A starter battery, 353 by 175 by 190 mm and 23 kg, needs a seat above the winch drive of a forest machine. The seat must come off, because the winch is lifted out past it.

Take the front face of the rear wall as datum, and the top of a support post as height zero. The battery lies lengthwise with its centre 240 mm ahead of the wall. On its centreline, 496 mm ahead, the post offers an M10 thread from above. The wall has two M10 threads at a height of 60 mm, one 62 mm inboard of the centreline and one 43 mm outboard.

A hold-down strap needs M6 threads on the centreline, 204.5 mm ahead of and behind the battery's centre. Bars 12.7 mm square will be welded along both long sides of the battery. The side door is 125 mm outboard of the centreline, and its rear edge, 4 to 6 mm ahead of the wall, is folded in to 108 mm. Expect damp, battery acid and jolts. 15 a year.

One L-shaped sheet reaches both supports: a floor 515 mm long and 214 mm wide, with its rear end bent up 85 mm against the wall. Three M10 bolts in 11 mm holes hold it, so it comes away before the winch is lifted.

The width takes the battery and a 12.7 mm bar on each side, with about 6 mm left over at each edge for the weld. At the wall, though, the full width would reach 107 mm outboard, and the door's folded edge stands at 108 mm. That 1 mm is less than the welded frame and the bolts' play can shift them, and the door might then not close. So the outer edge is cut back 4 mm, along the last 30 mm of the floor and all the way up the bent end, which leaves the door 5 mm. The cut starts behind the battery and its bars, so they keep their full seat.

I choose 6.35 mm S235. Taking the whole battery as a load in the middle of the 496 mm span gives 226 N × 496 / 4 = 28 N m. The section modulus is 1440 mm³, so the stress is 19 MPa, with plenty left for jolts. The same thickness takes the strap's M6 threads directly.

The sheet is laser-cut, bent once at an inside radius of 10 mm and tapped, and is painted only when the bars have been welded on. Paint is its only guard against acid, so it has to be kept whole.

The part in build123d (millimetres):

```python
"""Battery tray. Bolted to the rear wall and to its post, so that it comes off before the winch is lifted out.

x runs to the rear, with the wall's front face at 2115; y runs outboard, with the battery's centreline at 227; z = 0 is the post's top.
"""

from build123d import *

INCH = 25.4
T2 = 2.28
T3 = 3.04
T5 = 4.76
T6 = 6.35
T10 = 9.53
T13 = 12.7
BEND_R = {T2: 2.5, T3: 4, T5: 6, T6: 10, T10: 24, T13: 25}  # inside radius for each sheet
CLEAR = {3: 3.4, 4: 4.5, 6: 6.6, 8: 9, 10: 11, 12: 13.5, 16: 17.5, 20: 22}
X = Vector(1, 0, 0)
Z = Vector(0, 0, 1)
SIDES = (-1, 1)  # ahead of the battery's centre, behind it
HOOP_X = (0, 825, 2115)
OUTRIGGER_X = (1080, 1600)
BATTERY, BATTERY_AT, STRAP_FOOT = (353, 175, 190), (1875, 227), 40  # case L5
TRAY_X, TRAY_Y, TRAY_Z, TRAY_BOLTS = 1600, (120, 334), 980, [(165, 1040), (270, 1040)]
TRAY_POST = (OUTRIGGER_X[1] + (T13 + INCH) / 2, BATTERY_AT[1])
DOOR_CUT = (30, 4)  # length along the floor, and depth: clears the side door's folded edge


def contour(points):
    """A face from its corners; a third number is that corner's radius."""
    face = Face(Wire.make_polygon([p[:2] for p in points]))
    for x, y, r in (p for p in points if len(p) == 3):
        face = face.fillet_2d(r, [face.vertices().sort_by_distance((x, y, 0))[0]])
    return face


def folded(path, t, r=None):
    """The section of a bent sheet that lies to the left of path."""
    r = r or BEND_R[t]
    legs = [(Vector(b) - Vector(a)).normalized() for a, b in zip(path, path[1:])]
    near, far = [], []
    for point, a, b in zip(path, [legs[0], *legs], [*legs, legs[-1]]):
        shifted = Vector(point) + Z.cross(a + b) * (t / (1 + a.dot(b)))
        turn = a.cross(b).Z
        radii = [] if abs(turn) < 1e-6 else [r + t, r][:: 1 if turn > 0 else -1]
        near.append((*point, *radii[:1]))
        far.append((shifted.X, shifted.Y, *radii[1:]))
    return contour(near + far[::-1])


def drill(holes):
    """Holes in the open part, each (mouth, direction, diameter, depth)."""
    add([Solid.make_cylinder(d / 2, depth, Plane(mouth, z_dir=way)) for mouth, way, d, depth in holes], mode=Mode.SUBTRACT)


def prism(face, plane, start, end, mode=Mode.ADD):
    """A face laid on a plane and extruded between two offsets in the open part."""
    extrude(plane.offset(start) * face, amount=end - start, dir=plane.z_dir, mode=mode)


STRAP_BOLTS = [(BATTERY_AT[0] + s * (BATTERY[0] / 2 + STRAP_FOOT - 12), BATTERY_AT[1]) for s in SIDES]

wall = HOOP_X[2]
with BuildPart() as part:
    prism(folded([(TRAY_X, 0), (wall, 0), (wall, 85)], T6), Plane.XZ, -TRAY_Y[1], -TRAY_Y[0])
    x, y = wall - DOOR_CUT[0], TRAY_Y[1] - DOOR_CUT[1]
    prism(contour([(x, y), (wall + 1, y), (wall + 1, TRAY_Y[1] + 1), (x, TRAY_Y[1] + 1)]), Plane.XY, -1, 86, Mode.SUBTRACT)
    drill([((x, y, 0), Z, 6, T6) for x, y in STRAP_BOLTS] + [((wall, y, z - TRAY_Z), -X, CLEAR[10], T6) for y, z in TRAY_BOLTS])
    drill([((*TRAY_POST, 0), Z, CLEAR[10], T6)])

result = part.part
```
